- The diagonal of a wooden swing bracket under a balcony table.
- Datum: the inner corner where the bracket's upright post and level arm meet at 90 degrees. Both are 18 mm thick and 35 mm wide, and the whole bracket must fold into a space 18 mm deep.
- The arm runs 225 mm out from the corner. The table presses down on it with 276 N, 207 mm out.
- The post runs 318 mm down. Hinge screws come through it to within 7 mm of its inner edge, between 39 and 87 mm and between 254 and 302 mm below the corner. Any fixing must miss them.
- Joints can't rely on glued end grain alone, since the table lives in the rain.
- Yearly need: 10,000.

The strut should meet the arm under the load and the post between the two groups of screws. Equal runs of 190 mm do both, and give 45 degrees and the same mitre at each end. Its footprint on the arm goes from 170 to 210 mm, which takes in the load at 207 mm.

The compression is 276 x 207 / 190 x 1.41 = 425 N. On an acacia section of 28 x 18 mm that is under 1 MPa. The 18 mm matches the post and arm, so the bracket folds flat.

The strip is moulded, mitred and drilled. Each mitre has a blind hole, 8.1 mm across and 16 mm deep, for a glued 8 mm dowel, so that end grain isn't left to hold alone. The dowel stops the strut from sliding along the arm: 300 N on 50 mm² is 6 MPa. The hole is square to the mitred face, 182 mm from the corner, which leaves equal wood on both sides of it, about 5.5 mm.

The model, in OpenSCAD:

```openscad
// Strut, lying along x with its middle at the origin; the bracket's inner corner is at x = 0, y = STRUT_L / 2.

$fn = 96;

STOCK = 18;  // thickness of most strips
EDGE_R = 2;
DOWEL_HOLE_D = 8.1;
DOWEL_DEPTH = 16;
// at 45 degrees; the runs start in the corner
STRUT_W = 28;
STRUT_RUN = 190;
DOWEL_RUN = 182;
STRUT_L = STRUT_RUN * sqrt(2);
eps = 0.01;

// the corner that the strut sits in, its sides at 45 degrees
module corner() {
    linear_extrude(height = 2 * STOCK, center = true)
        polygon([
            [0, STRUT_L / 2],
            [-STRUT_L / 2 - STRUT_W, -STRUT_W],
            [STRUT_L / 2 + STRUT_W, -STRUT_W],
        ]);
}

// strip along x with rounded long edges
module strip() {
    rotate([90, 0, 90])
        linear_extrude(height = STRUT_L + 2 * STRUT_W, center = true)
            offset(r = EDGE_R)
                offset(delta = -EDGE_R)
                    square([STRUT_W, STOCK], center = true);
}

// hole along +z, open at z = 0
module dowel() {
    translate([0, 0, -eps])
        cylinder(d = DOWEL_HOLE_D, h = DOWEL_DEPTH + eps);
}

module strut() {
    difference() {
        intersection() {
            strip();
            corner();
        }
        for (s = [-1, 1])
            translate([s * DOWEL_RUN / sqrt(2), (STRUT_RUN - DOWEL_RUN) / sqrt(2), 0])
                rotate([0, 90, -90 - s * 45])
                    dowel();
    }
}

strut();
```
